The left side of a delivery robot's body needs a cover that a technician can take off with one hex key. Heights are from the floor; the rest is from the robot's centre.

- Neighbours: skirt up to 249, cap from 845, door edge 148 ahead, rear panel's edge 109.7 to the left on the rear face.
- The surface continues theirs: 188 out at the middle, then an 80 mm radius at the rear corner, about a point 145 back and 106 out.
- Three frame tabs, 3 mm thick, have their outer faces 174 out and 62 ahead, at 265, 541 and 821 high. Each has a 7.4 mm slot open to the rear, for a shouldered M4 stud. About 20 mm of forward travel is free.
- Three M4 threads at the same heights lie 3.4 mm under the surface, 12 degrees round the rear corner.
- Glossy white, brushed by trolleys; 2,000 a year.

Hooking the front and screwing the rear needs only three visible screws, on the rear corner. The panel is moulded ABS, 3 mm thick and painted gloss white, so its bosses and ribs come with it.

Three bosses stand inside, 62 mm ahead of centre, and end 0.1 mm off the frame's tabs. Each takes a heat-set M4 insert for a shouldered stud. The panel goes on slightly to the rear and slides forward, so the studs run into the slots. Screws through 5.2 mm holes at the rear corner then stop it sliding back. Those holes are larger than M4 needs, to take up the scatter between a 595 mm moulding and folded sheet.

Three upright ribs and four level ones stiffen the long, nearly flat side. They are 1.6 mm thick, about half the wall, so that they don't show as sink marks in the gloss, and stand 2.8 mm high. The three bosses miss that rule: at the foot their own walls are 2.4 mm thick, 80% of the panel's, and rising from a plain wall they would be likely to show as three sink marks. So each boss has a groove round its foot, 2 mm wide and 1 mm deep in the panel's inner face, which leaves about as little plastic there as at a rib. The front edge has a notch of 5 x 62 mm at its foot.

The model, in build123d:

```python
"""Left panel."""

from functools import cache
from math import atan2, cos, degrees, radians, sin, tan
from build123d import *

SIDES = (1, -1)
UP = (0, 0, 1)
ON_FLOOR = (Align.CENTER, Align.CENTER, Align.MIN)
PLATE = 3.04
LOOSE = {4: 5.2, 5: 6.2}  # where a large moulding meets folded sheet
INSERT_HOLE = 5
INSERT_L = 6
WALL, DRAFT = 3, 0.6
END_X, CORNER_R = 225, 80
CORNER_X = END_X - CORNER_R
BODY_PLAN = (188, 106)
SEAM_GAP = 0.3
DOOR_SEAM_X = -146
PANEL_Z, PANEL_JOINT_Y = (249.4, 844.4), 110
PANEL_NOTCH = (5, 62)  # at the foot of each side panel's front edge
LEVELS = (243, 519, 840)  # undersides of the lower bay plate, upper bay plate and roof
PANEL_SCREW_Z = 22
HOOK_X = -62
HOOK_TAB_Y = 174
CORNER_TAB_ANGLE = 12


def polar(centre, radius, angle):
    return (centre[0] + radius * cos(radians(angle)), centre[1] + radius * sin(radians(angle)))


def facing(point, way, x_dir=None):
    """A place at the point whose z runs along the way."""
    return Location(Plane(origin=point, z_dir=way, x_dir=x_dir))


def block(xs, ys, zs):
    """A box between the given limits."""
    low = [min(span) for span in (xs, ys, zs)]
    return Solid.make_box(*(max(span) - min(span) for span in (xs, ys, zs)), Plane(low))


def taper(d, length, draft=DRAFT):
    """A cone that is d across at z = 0 and grows with the draft (or shrinks, if that is negative)."""
    return Solid.make_cone(d / 2, d / 2 + length * tan(radians(draft)), length)


def insert_hole(depth):
    """The seat of an M4 heat-set insert, and the core beyond it."""
    with BuildPart() as hole:
        Cylinder(INSERT_HOLE / 2, INSERT_L + 1, align=ON_FLOOR)
        if depth > INSERT_L + 1.5:
            with Locations((0, 0, INSERT_L + 1)):
                add(taper(INSERT_HOLE, depth - INSERT_L - 1, -DRAFT))
    return hole.part


def plan(sizes, inset=0, z=0, crease=0, longer=0):
    """The robot's outline: flat ends, round corners and swelling sides, which leave the middle at the crease angle."""
    (half_width, corner_y), corner_x, end_x = sizes, CORNER_X + longer, END_X + longer - inset
    focus = polar((0, half_width), -CORNER_R, 90 - crease)
    lean = 2 * degrees(atan2(focus[1] - corner_y, corner_x - focus[0])) - crease
    x, y = polar((corner_x, corner_y), CORNER_R - inset, 90 - lean)
    with BuildSketch(Plane.XY.offset(z)) as outline:
        with BuildLine():
            for side in SIDES:
                middle = (0, side * (half_width - inset))
                Line((side * end_x, -corner_y), (side * end_x, corner_y))
                if not crease:
                    ThreePointArc((-x, side * y), middle, (x, side * y))
                for end in SIDES:
                    if crease:
                        TangentArc(middle, (end * x, side * y), tangent=(end, -side * tan(radians(crease))))
                    RadiusArc((end * x, side * y), (end * end_x, side * corner_y), end * side * (CORNER_R - inset))
        make_face()
    return outline.sketch


def column(sizes, inset, z0, z1, crease=0, longer=0):
    with BuildPart() as solid:
        extrude(plan(sizes, inset, z0, crease, longer), z1 - z0, dir=UP)
    return solid.part


PANEL_FIXINGS_Z = (LEVELS[0] + PANEL_SCREW_Z, LEVELS[1] + PANEL_SCREW_Z, LEVELS[2] + PLATE - PANEL_SCREW_Z)


def corner_screw(side, z, inset=0):
    """A place on the rear corner, square to its surface."""
    x, y = polar((CORNER_X, BODY_PLAN[1]), CORNER_R - inset, CORNER_TAB_ANGLE)
    return facing((x, side * y, z), (*polar((0, 0), 1, side * CORNER_TAB_ANGLE), 0))


@cache
def side_panel_moulding(side):
    with BuildPart() as ribs:
        for x in (-128, 0, 110):
            add(block((x - 0.8, x + 0.8), (0, side * 200), (PANEL_Z[0] + 25, PANEL_Z[1] - 30)))
        for z in (330, 440, 610, 740):
            add(block((-128, 140), (0, side * 200), (z - 0.8, z + 0.8)))
        add(column(BODY_PLAN, 1, *PANEL_Z), mode=Mode.INTERSECT)
        add(column(BODY_PLAN, WALL + 2.8, *PANEL_Z), mode=Mode.SUBTRACT)
    with BuildPart() as panel:
        add(column(BODY_PLAN, 0, *PANEL_Z))
        add(column(BODY_PLAN, WALL, *PANEL_Z), mode=Mode.SUBTRACT)
        add(block((DOOR_SEAM_X, END_X + 5), (side * (PANEL_JOINT_Y + SEAM_GAP), side * 200), PANEL_Z), mode=Mode.INTERSECT)
        with BuildSketch(Plane.XZ):
            with Locations((DOOR_SEAM_X, PANEL_Z[0])):
                RectangleRounded(2 * PANEL_NOTCH[0], 2 * PANEL_NOTCH[1], 3)
        extrude(amount=200, both=True, mode=Mode.SUBTRACT)
        add(ribs.part)
        with Locations(*[facing((HOOK_X, side * (HOOK_TAB_Y + 0.1), z), (0, side, 0)) for z in PANEL_FIXINGS_Z]):
            add(taper(14, 11.54, -DRAFT), mode=Mode.SUBTRACT)  # leaves a groove round the boss's foot, against sink marks
            add(taper(9.5, 12))
            add(insert_hole(10.5), mode=Mode.SUBTRACT)
    return panel.part


side = -1

with BuildPart() as panel:
    add(side_panel_moulding(side))
    with Locations(*[corner_screw(side, z) for z in PANEL_FIXINGS_Z]):
        Hole(LOOSE[4] / 2, 2 * WALL)

result = panel.part
```
